Design the crank that makes two discs of a cycloidal reducer orbit by 0.9 mm, half a turn apart, at up to 1,800 rpm. From the plane between the discs, each side has a needle cage of 20 mm bore within the first 10 mm, a 1 mm thrust washer, and a tapered bearing of 12 mm bore from 11 to 20 mm; at the front a gear sits from 26.5 to 32.5 mm under a 1 mm circlip, its hub standing on the bearing at 20 mm, its bore an involute spline of ten spaces, module 1, 25 degrees, profile shift 0.35, 10 mm inside and 12.1 mm at the roots. Walls stand 37 mm to the front and 29 mm to the rear, an emergency stop puts 13.5 kN on one eccentric and 10.3 N m on the spline, two cranks must run exactly in phase, and 24,000 are needed a year.

The needles run directly on the eccentrics, so these are 20 mm across and need a hard skin: 16MnCr5, turned from bar, carburised and ground. A relief of 17.6 mm diameter and 0.9 mm width between them frees the grinding wheel. The journals are 12.014 mm, a press fit in the bearings.

Phase is the difficult demand. A flat on the rear tail, 4 mm from the axis and square to the throws, is the datum from which both eccentrics and the spline are cut. A dot on the front end marks the spline tooth in line with the front throw, so the gear can be timed.

The spline is hobbed, and the hob needs a run-out, hence a neck of 8.1 mm with a 0.6 mm fillet at the bearing's end. It is the thinnest place: 10.3 N m gives about 99 MPa in torsion. Neck and spline keep core hardness. The crank is 60 mm long, with centre holes at both ends. These are 60 degree cones, 5 mm at the mouth, with a 2 mm pilot hole reaching 5 mm deep: in a 90 degree cone that ends in a point, a 60 degree grinding centre would bear on its tip alone.

CAD program (CadQuery, mm):

```python
"""Crankshaft."""

from math import acos, cos, degrees, pi, radians, sin, tan
import cadquery as cq

GEAR_T = 6
SPLINE_MODULE, SPLINE_TEETH, SPLINE_ANGLE, SPLINE_SHIFT, SPLINE_D = 1, 10, 25, 0.35, 11.8
THROW = 0.9
BAND_H = 20
TAPER_BORE = 12
CONE_W = 9
CAGE_BORE = 20
WASHER_T = 1
JOURNAL_D = TAPER_BORE + 0.014
GEAR_CLIP = (11.4, 1.1, 1, 1.8, 3.3, 1.7)  # DIN 471 12 x 1, groove 11.5 h11
BREAK = 0.3
LEAD_IN = 0.5
RELIEF_W, RELIEF_DEPTH = 2, 0.5  # at each ground shoulder
CAM_W, CAM_NECK_D, CAM_NECK_W = BAND_H / 2, 17.6, 0.9
CONE_END = CAM_W + WASHER_T + CONE_W
JOURNAL_END, SPLINE_Z, SPLINE_NECK_D, NECK_FILLET = 19.5, 27.5, 8.1, 0.6
GEAR_Z, CRANK_TOP, CRANK_CENTRE = 26.5, 36, 5
CENTRE_PILOT_D, CENTRE_DEPTH, CENTRE_ANGLE = 2, 5, 60  # the pilot hole keeps the grinding centre off its tip
DRIVE_D, DRIVE_L, FLAT_R, FLAT_L = 11, 4, 4, 3.5  # the tail's flat is the datum of both eccentrics and of the spline
CRANK_END = CONE_END + DRIVE_L
DOT_R, DOT_D, DOT_DEPTH = 4, 1.2, 0.35  # marks the spline tooth on the front throw, which the gear's mark lines up with


def polar(radius, angle):
    return radius * cos(radians(angle)), radius * sin(radians(angle))


def flank(module, teeth, pressure_angle, shift, tip_d):
    """One involute flank from base circle to tip: (radius, degrees from the tooth's middle)."""
    angle = radians(pressure_angle)
    base = module * teeth / 2 * cos(angle)
    at_base = (pi / 2 + 2 * shift * tan(angle)) / teeth + tan(angle) - angle
    radii = [base + (tip_d / 2 - base) * (k / 6) ** 1.5 for k in range(7)]
    return [(r, degrees(at_base - tan(acos(base / r)) + acos(base / r))) for r in radii]


def toothed(wheel, module, teeth, pressure_angle, shift, tip_d):
    """Draw the outline of an involute wheel, with a tooth on +X."""
    root = module * (teeth - 2.5 + 2 * shift) / 2
    side, pitch = flank(module, teeth, pressure_angle, shift, tip_d), 360 / teeth
    foot = side[0][1]
    wheel = wheel.moveTo(*polar(root, -foot))
    for at in (k * pitch for k in range(teeth)):
        rising = [polar(r, at - a) for r, a in side]
        falling = [polar(r, at + a) for r, a in reversed(side)]
        wheel = (
            wheel.lineTo(*rising[0])
            .spline(rising[1:], includeCurrent=True)
            .threePointArc(polar(tip_d / 2, at), falling[0])
            .spline(falling[1:], includeCurrent=True)
            .lineTo(*polar(root, at + foot))
            .threePointArc(polar(root, at + pitch / 2), polar(root, at + pitch - foot))
        )
    return wheel.close()


crank = (
    cq.Workplane("XZ")
    .polyline([
        (0, -CRANK_END),
        (DRIVE_D / 2 - BREAK, -CRANK_END),
        (DRIVE_D / 2, BREAK - CRANK_END),
        (DRIVE_D / 2, -CONE_END),
        (JOURNAL_D / 2, LEAD_IN - CONE_END),
        (JOURNAL_D / 2, JOURNAL_END - LEAD_IN),
        (SPLINE_D / 2, JOURNAL_END),
        (SPLINE_D / 2, CRANK_TOP - BREAK),
        (SPLINE_D / 2 - BREAK, CRANK_TOP),
        (0, CRANK_TOP),
    ])
    .close()
    .revolve(360, (0, 0, 0), (0, 1, 0))
)

# Grinding reliefs
relief_root = JOURNAL_D / 2 - RELIEF_DEPTH
relief = (
    cq.Workplane("XZ")
    .moveTo(JOURNAL_D / 2 + RELIEF_DEPTH, CAM_W + 1.4 * RELIEF_W)
    .lineTo(relief_root, CAM_W + 0.6 * RELIEF_W)
    .lineTo(relief_root, CAM_W + RELIEF_DEPTH)
    .tangentArcPoint((RELIEF_DEPTH, -RELIEF_DEPTH))
    .lineTo(JOURNAL_D / 2 + RELIEF_DEPTH, CAM_W)
    .close()
    .revolve(360, (0, 0, 0), (0, 1, 0))
)
crank = crank.cut(relief).cut(relief.mirror("XY"))

# Two eccentrics half a turn apart, with a grinding relief between them
crank = crank.union(cq.Workplane("XY").cylinder(CAM_NECK_W, CAM_NECK_D / 2))
for way, outer_face in ((1, ">Z"), (-1, "<Z")):
    cam = (
        cq.Workplane("XY", origin=(way * THROW, 0, way * CAM_NECK_W / 2))
        .circle(CAGE_BORE / 2)
        .extrude(way * (CAM_W - CAM_NECK_W / 2))
        .faces(outer_face)
        .chamfer(BREAK)
    )
    crank = crank.union(cam)

# Neck for the hob's run-out
neck = (
    cq.Workplane("XZ")
    .moveTo(SPLINE_D, SPLINE_Z)
    .lineTo(SPLINE_NECK_D / 2, SPLINE_Z)
    .lineTo(SPLINE_NECK_D / 2, JOURNAL_END + NECK_FILLET)
    .tangentArcPoint((NECK_FILLET, -NECK_FILLET))
    .lineTo(SPLINE_D, JOURNAL_END)
    .close()
    .revolve(360, (0, 0, 0), (0, 1, 0))
)
crank = crank.cut(neck)

# Spline and circlip groove
tooth_gaps = toothed(
    cq.Workplane("XY", origin=(0, 0, SPLINE_Z)).circle(SPLINE_D),
    SPLINE_MODULE, SPLINE_TEETH, SPLINE_ANGLE, SPLINE_SHIFT, SPLINE_D + 0.2,
).extrude(CRANK_TOP - SPLINE_Z)
groove = (
    cq.Workplane("XY", origin=(0, 0, GEAR_Z + GEAR_T))
    .circle(SPLINE_D)
    .circle(GEAR_CLIP[0] / 2)
    .extrude(GEAR_CLIP[1])
)
crank = crank.cut(tooth_gaps).cut(groove)

# Centre holes
for end in (">Z", "<Z"):
    crank = (
        crank.faces(end)
        .workplane(origin=(0, 0, 0))
        .cskHole(CENTRE_PILOT_D, CRANK_CENTRE, CENTRE_ANGLE, depth=CENTRE_DEPTH)
    )

# Datum flat, square to the throws, and timing dot
flat = (
    cq.Workplane("XY", origin=(FLAT_R, 0, -CRANK_END))
    .box(DRIVE_D, DRIVE_D, FLAT_L, centered=(False, True, False))
)
dot = cq.Solid.makeCone(DOT_D / 2, 0, DOT_DEPTH, cq.Vector(DOT_R, 0, CRANK_TOP), cq.Vector(0, 0, -1))
crank = crank.cut(flat).cut(cq.Workplane(obj=dot))

result = crank
```
